Design the small half of a compound gear in a micro servo. It runs loose on a 1.56 mm steel spindle and stands in a bronze cup, 2.4 across and 0.25 deep. Take the cup's floor as datum, heights in mm.

A brass wheel, 0.8 thick with a 3.00 bore, is to be fixed on it with its underside at 0.4. Above, it drives a 33-tooth steel wheel at 6.3 centres: module 0.3, 20 degrees, shift −0.55, between heights 1.65 and 3.15. The spindle's upper gear lies at 3.35, with an R0.2 root under it. Leave 0.1 of end play there.

At stall it passes 0.024 N m, 19 N along the line of action. It turns at 1,120 rpm in grease. We build 20,000 a year.

The centres fix the teeth: 2 x 6.3 / 0.3 − 33 = 9. Nine teeth need a shift of about 0.47 module to escape undercut, and I use 0.55 to match the wheel. Tips are cut to 0.9 module, because full-height teeth would come almost to a point.

A hob cannot reach teeth that stand against a larger wheel, so the wheel is a separate piece. I turn the blank's lower end to 3.03 and hob right through. The low teeth there press into the 3.00 bore.

The material is 42CrMo4, hardened to 52 HRC for the tooth load. With a 1.6 bore the wall under the teeth is 0.34.

A plain heel, 2.2 across and 0.4 high, stands in the cup and lifts the wheel over its rim. The top ends at 3.25 for the end play. A 0.25 countersink there clears the spindle's rounded root, which starts at 3.15 and runs out to radius 0.98. Under load the bore lies against the spindle, 0.02 off centre. At the top of the play the countersink's lower end then reaches 3.10, and its edge, at 1.05 less 0.02, lies at 1.03: both are 0.05 clear. A 0.15 countersink would meet the start of the root after 0.05 instead of 0.1, and a 0.2 one would just touch at the full 0.1, with nothing left for a wide bore. The price is some wall: over the last 0.15 of the driven face it thins from 0.34 to 0.19, and at the pinion's very end, above the driven wheel, to 0.09.

The part in FreeCAD (millimetres):

```python
"""Second pinion. Here z = 0 is the wheel's underside, 0.4 above the cup's floor: add 0.4 to get the brief's heights."""

import math

import FreeCAD as App
import Part
from FreeCAD import Vector

DECK_Z = 16.4
MODULE = 0.3
SECOND_PINION = (9, 0.55, 0.9)  # teeth, shift, addendum; shift and addendum in modules
PRESSURE_ANGLE, BACKLASH = 20, 0.01  # each gear's teeth are thinned by half the play of a mesh
FIRST_FACE = 0.7
SECOND_FACE = 0.8
THIRD_FACE = 1.5
GAP, END_PLAY, FIT, BREAK = 0.25, 0.1, 0.05, 0.1  # gears and shims lie loose on their axis; each stack has its end play at the top
LARGE_SEAT = 3.0
SEAT_PRESS = 0.03
SECOND_BORE = 1.6
SECOND_MOUTH = 0.25  # the countersink clears the spindle's R0.2 root up to the top of the end play
SHIM_T = 0.2
TRAY_Z = DECK_Z - 0.2  # the floor under the gears
FIRST_Z = TRAY_Z + SHIM_T
SECOND_Z = FIRST_Z + FIRST_FACE + GAP
THIRD_Z = SECOND_Z + SECOND_FACE + GAP + SHIM_T
OUTPUT_Z = THIRD_Z + THIRD_FACE + 2 * END_PLAY
SECOND_LENGTH = OUTPUT_Z - END_PLAY - SECOND_Z
HEEL_D, HEEL_H = 2.2, 0.4  # the second pinion stands on its heel in the bush's cup, which centres it until the spindle is in


def tip_d(gear):
    teeth, shift, addendum = gear
    return MODULE * (teeth + 2 * addendum + 2 * shift)


def root_d(gear):
    teeth, shift, addendum = gear
    return MODULE * (teeth - 2.5 + 2 * shift)


def polar(r, angle):
    return Vector(r * math.cos(angle), r * math.sin(angle), 0)


def gear_outline(gear):
    """Involute teeth, one of them on +X."""
    teeth, shift, addendum = gear
    alpha = math.radians(PRESSURE_ANGLE)
    pitch_r, root, tip = MODULE * teeth / 2, root_d(gear) / 2, tip_d(gear) / 2
    base = pitch_r * math.cos(alpha)
    thickness = MODULE * (math.pi / 2 + 2 * shift * math.tan(alpha)) - BACKLASH
    involute = lambda a: math.tan(a) - a
    half = lambda r: thickness / (2 * pitch_r) + involute(alpha) - involute(math.acos(min(base / r, 1)))
    foot = root + MODULE / 4  # where the rounded root begins
    start = max(base, foot)
    radii = [start + (tip - start) * (k / 4) ** 1.5 for k in range(5)]
    step = 2 * math.pi / teeth

    def flank(a, side):
        edges = []
        if foot < base:
            edges.append(Part.makeLine(polar(foot, a + side * half(base)), polar(base, a + side * half(base))))
        curve = Part.BSplineCurve()
        curve.interpolate([polar(r, a + side * half(r)) for r in radii])
        edges.append(curve.toShape())
        return edges

    edges = []
    for a in (k * step for k in range(teeth)):
        edges += flank(a, -1)
        edges.append(Part.Arc(polar(tip, a - half(tip)), polar(tip, a), polar(tip, a + half(tip))).toShape())
        edges += reversed(flank(a, 1))
        edges.append(Part.Arc(polar(foot, a + half(start)), polar(root, a + step / 2), polar(foot, a + step - half(start))).toShape())
    return Part.Face(Part.Wire(edges))


def pinion_blank(gear, seat, seat_top, teeth_top):
    r = (seat + SEAT_PRESS) / 2
    outer = tip_d(gear) / 2 + BREAK  # stands proud of the tips, which the gear outline trims
    return [(r - BREAK, 0), (r, 2 * BREAK), (r, seat_top), (outer, seat_top), (outer, teeth_top)]


SECOND_HEEL = [(HEEL_D / 2 - FIT, -HEEL_H), (HEEL_D / 2, FIT - HEEL_H), (HEEL_D / 2, 0)]
SECOND_BLANK = SECOND_HEEL + pinion_blank(SECOND_PINION, LARGE_SEAT, SECOND_FACE, SECOND_LENGTH)
gear = SECOND_PINION
blank = SECOND_BLANK
bore = SECOND_BORE
mouth = SECOND_MOUTH

bottom, top = blank[0][1], blank[-1][1]
profile = [(bore / 2, bottom)] + blank + [(bore / 2 + mouth, top), (bore / 2, top - mouth)]
# drawn on -X, where there is a gap between teeth, so that the seam splits no tooth
points = [Vector(-r, 0, z) for r, z in profile]
turned = Part.Face(Part.makePolygon(points + points[:1])).revolve(Vector(0, 0, 0), Vector(0, 0, 1), 360)
toothed = gear_outline(gear).translated(Vector(0, 0, bottom)).extrude(Vector(0, 0, top - bottom))

result = turned.common(toothed)
Part.show(result)
```
